Cylinder for one piston of a rotary actuator, clamped between housing and end cap. Datum: the housing's seat face, outward positive.

- Housing: seat 45.15 mm across, 14 deep; inside it the way is 41 mm.
- End cap: flat face at 140, with a spigot 39.85 mm across that carries an O-ring, 41.1 mm outside when fitted, between 133.5 and 136.7.
- Piston: for a 40 mm bore. Its seal is 41.2 mm across when free. Its guide ring comes as near as 2.7 to the housing's seat.
- Four tie rods clamp it with up to 13 kN in all.
- Pressure: 10 bar.
- A magnetic switch outside must sense a magnet in the piston.
- 1,600 a year, -20 to 80 C.

The wall has to let a magnet's field through, so magnetic steel is out. Drawn cylinder tube of 6063-T6 comes with a bore fit for seals. It only needs sawing to 140 mm, facing and chamfering.

A tube of 45 x 40 fits the housing's seat. Its 2.5 mm wall sees 1 MPa x 40 / 5 = 8 MPa at 10 bar.

Both ends open to 41.6 mm, so the free seal and the O-ring enter without being cut. The lead-in is only 2 mm long. At the housing the guide ring comes to 2.7 and still runs in full bore; at the cap the O-ring seals beyond the taper.

Clamping loads the ends most. Between the lead-in and the outer chamfer, 189 mm2 is left, and 13 kN makes about 70 MPa there, well under the alloy's yield.

The part in CadQuery (millimetres):

```python
"""Barrel."""

import cadquery as cq

BORE = 40
SMALL_EDGE = 0.3
HOUSING_W = 120
BARREL_SEAT_DEPTH = 14
BARREL_D = 45
CAP_X = 186
BARREL_X = HOUSING_W / 2 - BARREL_SEAT_DEPTH
BARREL_L = CAP_X - BARREL_X
BARREL_LEAD_D, BARREL_LEAD_L = 41.6, 2  # lead-in for the seals

barrel = (
    cq.Workplane("XZ")
    .polyline([
        (BARREL_LEAD_D / 2, 0),
        (BARREL_D / 2 - SMALL_EDGE, 0),
        (BARREL_D / 2, SMALL_EDGE),
        (BARREL_D / 2, BARREL_L - SMALL_EDGE),
        (BARREL_D / 2 - SMALL_EDGE, BARREL_L),
        (BARREL_LEAD_D / 2, BARREL_L),
        (BORE / 2, BARREL_L - BARREL_LEAD_L),
        (BORE / 2, BARREL_LEAD_L),
    ])
    .close()
    .revolve(360, (0, 0, 0), (0, 1, 0))
)

result = barrel
```
